Mesh guards 866 and 920 mm wide need a middle upright to back up the wire. It stands between the guard's top and bottom members, whose facing sides are 374 mm apart. Those members are steel tube, 20 mm deep from the guard's outer to its inner face. The 3 mm wire mesh lies flat on the inner face and has to touch the upright too. Take 100 N from a person leaning on its middle. The guards are welded, painted and used indoors, and 50 uprights are needed a year.

At 374 mm the upright can be a plain piece of 30 x 20 x 1 tube in S235, sawn square at both ends and welded between the members. Its 20 mm side runs through the guard, so both faces are flush and the mesh lies flat on it. The 30 mm side faces out and cuts the free width of the widest mesh from 860 to 415 mm against a push from inside. A push from outside lifts the wire off the upright, so the wire must be tacked to it as well as to the guard's outer frame.

The 100 N push gives 9.4 N m, about 17 MPa at the weakest section.

The members close both ends, so a 4 mm vent is drilled in the middle of the face toward the mesh. It lets air out while the ends are welded, and doesn't show from outside. Square cuts and one hole in a jig keep fifty a year quick to make.

CAD program (CadQuery, mm):

```python
"""Guard mullion."""

import cadquery as cq

TUBE_R = 3
BED_WALL = 2
VENT = 4
GUARD_TUBE = 30
GUARD_DEEP = 20
GUARD_WALL = 1
GUARD_H = 434


def bar(w, h, length, r):
    return cq.Workplane("XY").box(w, h, length).edges("|Z").fillet(r)


length = GUARD_H - 2 * GUARD_TUBE

mullion = bar(GUARD_TUBE, GUARD_DEEP, length, TUBE_R).cut(
    bar(
        GUARD_TUBE - 2 * GUARD_WALL,
        GUARD_DEEP - 2 * GUARD_WALL,
        length,
        TUBE_R - GUARD_WALL,
    )
)

# Hole through one wall of the tube
vent = (
    cq.Workplane("XZ", origin=(0, GUARD_DEEP / 2, 0))
    .circle(VENT / 2)
    .extrude(BED_WALL + 1)
)

result = mullion.cut(vent)
```
